A steering knuckle's taper roller bearings are set by the distance between each bearing cover and the jaw that it is bolted to. I need the spacer for that joint.

All diameters share the kingpin's axis. The jaw's face is 270 across. The bearing's outer ring, 200 in diameter, stands 8 mm out of the jaw; it passes through the spacer into a recess in the cover. Twelve M16 bolts on a circle of 235 clamp the joint. The nominal gap is 1 mm. The bolts carry the wheel's load in tension, so the spacer is only squeezed, but it must not settle afterwards, or the bolts slacken and the bearings run too tight. Grease inside, salt rain outside. Two go on each of four knuckles, which makes 240 a year.

Since the joint only squeezes it, strength is no issue; an even thickness is. The shim is laser-cut from 1 mm cold-rolled DC01 sheet and stays uncoated, because a layer of paint would creep under the bolts, which slackens them and tightens the bearings.

A single 1 mm thickness can't set the bearings: their widths alone vary by tenths of a millimetre, and the setting needs steps of about 0.05 mm. So each joint gets a set of six rings with the same outline: the 1 mm one, and one of 0.5, two of 0.2, one of 0.1 and one of 0.05 mm in bare steel shim stock, deburred. Stacked to the gap measured at each cover, they make up any gap to 2.05 mm in steps of 0.05 mm; without the second 0.2 mm ring, 0.9 mm would be missing. The stack has as few rings as will do, because each face between them settles a little, and it is checked with a micrometer, because the 1 mm sheet can itself be off by about a step. The program builds the 1 mm ring, which fills the nominal gap; the others differ only in the thickness picked from its list.

Each shim is a full ring rather than separate washers, so the cover is supported all the way round and can't bend between bolts. The outside is 270 mm, flush with the jaw. The bore is 202 mm, which clears the bearing's ring by 1 mm all round and leaves that ring alone to centre the cover.

Twelve holes of 17.5 mm pass the M16 bolts. They leave 7.75 mm of metal toward the bore and 8.75 mm toward the rim, enough to handle the 1 mm ring without bending it. The 0.1 and 0.05 mm rings crease easily, so they are kept flat, and a creased one is thrown away, because it would settle under the bolts. The bare outer edge may rust, which I accept on a cheap part that is renewed when the bearings are set again.

CAD program (CadQuery, mm):

```python
"""King shim."""

import math
import cadquery as cq


KING_BEARING = (120, 200, 62)
JAW_R = 135
KING_PCD = 235
KING_BOLTS = 12
SHIM_SET = (1, 0.5, 0.2, 0.2, 0.1, 0.05)  # one joint's rings, stacked to the gap measured at its cover
SHIM_T = SHIM_SET[0]  # the ring built here; the others differ only in this
CLEAR = {3: 3.4, 5: 5.5, 6: 6.6, 8: 9, 10: 11, 12: 13.5, 16: 17.5, 20: 22, 24: 26}


def sin(degrees):
    return math.sin(math.radians(degrees))


def cos(degrees):
    return math.cos(math.radians(degrees))


def polar(radius, angle):
    return radius * cos(angle), radius * sin(angle)


def circle(d, count, start=0):
    return [polar(d / 2, start + 360 * k / count) for k in range(count)]


KING_HOLES = circle(KING_PCD, KING_BOLTS, 180 / KING_BOLTS)

shim = (
    cq.Workplane("XY")
    .circle(JAW_R)
    .circle(KING_BEARING[1] / 2 + 1)
    .pushPoints(KING_HOLES)
    .circle(CLEAR[16] / 2)
    .extrude(SHIM_T)
)

result = shim
```
